- Ties three edges of a portable equipment box together and guards the corner against knocks.
- Datum: the point where the three edges' axes cross, at right angles.
- Edges: 30 × 30 mm slot profile, each ending 15 mm short of that point. Their outer slots take M5 nuts, 27 mm from the point.
- The box's outside lies 18 mm from the axes on all three sides. Its lower corners are also its feet, and stand on a metal deck.
- With the box standing, a tool reaches its four sides but not its underside.
- Load: the box weighs about 12 kg and is lifted by its upper edges.
- Sun, rain, volcanic ash.
- Eight a year, all eight corners of one box; one shape for all is wanted.

Eight pieces don't pay for a mould, and a corner with faces in three directions would take many clampings on a mill. Sintered PA12 gives the shape directly and is tough enough to be knocked.

A 30 mm cube fills the space where the profiles stop, so they butt against it. On two of its faces, 3 mm cheeks run 24 mm along the edges. Each cheek has two 5.5 mm holes, 27 mm from the corner point. The upright gets two screws and each level edge one, all from the box's sides, where a tool can reach.

The third face has only a 3 mm cap. At the bottom that cap is the foot, and it keeps the aluminium profile off the deck.

The piece is symmetrical about the plane between its two cheeks. Turned round or upside down, the same print therefore fits left, right, top and bottom.

CAD program (build123d, mm):

```python
"""Box corner. Its origin lies where the three edges' axes meet; they leave along -x, -y and -z."""

from build123d import *

BOX_PROFILE = 30
BOX_SHELL = 3
BOX_LEG = 24
BOX_SCREW = BOX_PROFILE / 2 + BOX_LEG / 2
CLEAR = {3: 3.4, 4: 4.5, 5: 5.5, 6: 6.6, 8: 9, 10: 11, 12: 13}
X, Y, Z = Vector(1, 0, 0), Vector(0, 1, 0), Vector(0, 0, 1)
CUT = Mode.SUBTRACT
UNDER = (Align.CENTER, Align.CENTER, Align.MAX)


def at(origin, z=Z, x=None):
    return Location(Plane(origin, x_dir=x, z_dir=z))


def outline(plane, *points):
    """A closed outline: (u, v), or (u, v, corner radius)."""
    if sum(a[0] * b[1] - b[0] * a[1] for a, b in zip(points, points[1:] + points[:1])) < 0:
        points = points[::-1]
    with BuildSketch(plane) as sketch:
        Polygon(*[point[:2] for point in points], align=None)
        for point in points:
            if len(point) > 2:
                fillet(sketch.vertices().sort_by_distance(point[:2])[0], point[2])
    return sketch.sketch


def block(x0, x1, y0, y1, z0, z1, mode=Mode.ADD):
    with Locations(((x0 + x1) / 2, (y0 + y1) / 2, (z0 + z1) / 2)):
        Box(abs(x1 - x0), abs(y1 - y0), abs(z1 - z0), mode=mode)


def drill(places, d, depth):
    """Holes that enter at each place, against its z."""
    with Locations(*places):
        Cylinder(d / 2, depth, align=UNDER, mode=CUT)


core, outer, leg = BOX_PROFILE / 2, BOX_PROFILE / 2 + BOX_SHELL, -BOX_PROFILE / 2 - BOX_LEG
cheek = [(outer, outer), (leg, outer), (leg, -11, 5), (-core, -11), (-11, -core), (-11, leg, 5), (outer, leg)]
with BuildPart() as corner:
    Box(BOX_PROFILE, BOX_PROFILE, BOX_PROFILE)
    extrude(outline(Plane.YZ.offset(core), *cheek), BOX_SHELL)
    extrude(outline(Plane.ZX.offset(core), *cheek), BOX_SHELL)
    block(-core, outer, -core, outer, core, outer)
    drill([at(face * outer - leg * BOX_SCREW, face) for face, leg in ((X, Y), (X, Z), (Y, X), (Y, Z))], CLEAR[5], BOX_SHELL)

result = corner.part
```
